- When a racing quadcopter lands on its back, this part must tip it so that the front propellers are free to flip it over.
- Datum: midway between two M3 screws, 25 mm apart, on top of the 2 mm lid. The screws are M3 x 10, into posts under the lid.
- The lid's front edge lies 4.6 mm ahead of the datum.
- Centre of mass: 26.5 mm behind. Rear shaft ends: 100 mm behind, 10 mm up. Rear blade tips reach 65 mm farther back, about 1 mm up.
- Front propeller axes: 47 mm ahead, blades 65 mm long and about 2 mm up. They need 25 mm of air to the ground.
- Height limit above the lid: 50 mm, from the carrying case.
- Load: about 4 N at rest; knocks from any side.
- 300 a year, with spares.

The craft has to fall toward its tail, so the fin's tip must lie ahead of the centre of mass. It stands 12.8 mm behind the screws and 39 mm high. From level, the craft then leans on the fin and the rear rotors, and the front blades clear the ground by more than 30 mm. If it lands nose-down, it can still stay on its front rotors, and the rear ones must flip it.

It is printed in PA12 powder, as a thin blade on a wide foot would not pay for a mould at this number.

The blade is 5 mm thick and about 15 mm deep where it leaves the foot, with a raked front edge. Three slots of 1.8 mm lighten it. At their lower ends it still takes about 50 N sideways at the tip (48 MPa x 32.6 mm³ / 31 mm). A 4.5 mm radius joins blade and foot, where a side knock bends it most.

The foot is 2.6 mm thick and spreads over both screws. Bosses of 0.8 mm sit under their heads, which leaves 4.6 mm of thread in the posts.

The part in FreeCAD (millimetres):

```python
"""Fin. The origin lies on top of the lid, 26.5 mm behind the brief's datum; the nose points to -y."""

import math

import FreeCAD as App
import Part
from FreeCAD import Vector

POST_X, POST_Y = 12.5, 26.5
CORNERS = [(1, -1), (-1, -1), (-1, 1), (1, 1)]
M3_CLEAR = 3.2
NOSE_EDGE = [(0, -25.6, 16), (10.6, -31.1, 4.4), (17.3, -31.1, 4.4)]
FIN_T, FIN_FOOT_T, FIN_EDGE_R, FIN_ROOT_R = 5, 2.6, 1.2, 4.5
FIN_BOSS_D, FIN_BOSS_H, FIN_FOOT_R, FIN_SLOT_R = 7, 0.8, 0.5, 0.3
FIN_FOOT = [*NOSE_EDGE, (16.6, -19, 10), (7, -11, 14)]
FIN_SIDE = [(-28.2, 0, 0), (-19.6, 35, 16), (-12.4, 40.2, 1.3), (-12.4, 0, 0)]
FIN_SLOT_Y, FIN_SLOT_PITCH, FIN_SLOT_W, FIN_SLOT_Z, FIN_SLOT_TOPS = -20.3, 2.9, 1.8, 7.6, (23, 31, 34.5)
POSTS = [(sx * POST_X, sy * POST_Y) for sx, sy in CORNERS]


def outline(corners):
    """A face from its corners (x, y, radius)."""
    points = [Vector(x, y, 0) for x, y, r in corners]
    n = len(points)
    bends = []
    for i, (x, y, r) in enumerate(corners):
        p = points[i]
        u = (points[i - 1] - p).normalize()
        v = (points[(i + 1) % n] - p).normalize()
        half = u.getAngle(v) / 2
        t = r / math.tan(half)
        middle = p + (u + v).normalize() * (r / math.sin(half) - r)
        bends.append((p + u * t, middle, p + v * t))
    edges = []
    for i, (start, middle, end) in enumerate(bends):
        if corners[i][2]:
            edges.append(Part.Arc(start, middle, end).toShape())
        edges.append(Part.LineSegment(end, bends[(i + 1) % n][0]).toShape())
    return Part.Face(Part.Wire(edges))


def symmetric(half):
    return outline([*half, *[(-x, y, r) for x, y, r in reversed(half) if x]])


def extrude_yz(face, amount):
    """Stand an XY face up on the YZ plane and extrude it by amount each way."""
    solid = face.extrude(Vector(0, 0, 2 * amount))
    place = App.Placement(Vector(-amount, 0, 0), App.Rotation(Vector(1, 1, 1), 120))
    return solid.transformed(place.toMatrix())


fin = extrude_yz(outline(FIN_SIDE), FIN_T / 2)
fin = fin.makeFillet(FIN_EDGE_R, [e for e in fin.Edges if abs(e.CenterOfMass.x) > 1 and e.CenterOfMass.z > 1])

plate = Part.makeBox(4 * POST_X, 2 * POST_Y, FIN_FOOT_T, Vector(-2 * POST_X, FIN_SLOT_Y - POST_Y, 0))
fin = fin.fuse(plate).removeSplitter()

# root of the blade, on top of the plate
root = [
    e for e in fin.Edges
    if e.BoundBox.ZMin > FIN_FOOT_T - 0.1 and e.BoundBox.ZMax < FIN_FOOT_T + 0.1
    and abs(e.CenterOfMass.x) < FIN_T and FIN_SIDE[0][0] < e.CenterOfMass.y < 0
]
fin = fin.makeFillet(FIN_ROOT_R, root)

fin = fin.common(symmetric(FIN_FOOT).extrude(Vector(0, 0, 2 * FIN_SIDE[2][1])))

# upper edges of the foot's side walls, the only walls that reach down to the lid
rim = [
    e for f in fin.Faces if min(v.Z for v in f.Vertexes) < 1
    for e in f.Edges if min(v.Z for v in e.Vertexes) > 1
]
fin = fin.makeFillet(FIN_FOOT_R, rim)

for x, y in POSTS[:2]:
    boss = Part.makeCone(FIN_BOSS_D / 2, FIN_BOSS_D / 2 - FIN_BOSS_H / 2, FIN_BOSS_H, Vector(x, y, FIN_FOOT_T))
    boss = boss.makeFillet(FIN_BOSS_H, [e for e in boss.Edges if e.BoundBox.ZMin > FIN_FOOT_T + FIN_BOSS_H / 2])
    fin = fin.fuse(boss)
for x, y in POSTS[:2]:
    fin = fin.cut(Part.makeCylinder(M3_CLEAR / 2, FIN_FOOT_T + FIN_BOSS_H + 2, Vector(x, y, -1)))

slots = [(FIN_SLOT_Y + k * FIN_SLOT_PITCH, top) for k, top in enumerate(FIN_SLOT_TOPS)]
for y, top in slots:
    y0, y1, r = y - FIN_SLOT_W / 2, y + FIN_SLOT_W / 2, FIN_SLOT_W / 3
    slot = outline([(y0, FIN_SLOT_Z, r), (y1, FIN_SLOT_Z, r), (y1, top, r), (y0, top, r)])
    fin = fin.cut(extrude_yz(slot, FIN_T))

# slot edges on both sides of the blade
slot_edges = [
    e for e in fin.Edges
    if abs(e.CenterOfMass.x) > 1 and any(
        abs(e.CenterOfMass.y - y) < FIN_SLOT_W / 2 + 0.1
        and e.BoundBox.ZMin > FIN_SLOT_Z - 0.1 and e.BoundBox.ZMax < top + 0.1
        for y, top in slots
    )
]
fin = fin.makeFillet(FIN_SLOT_R, slot_edges)

result = fin
Part.show(result)
```
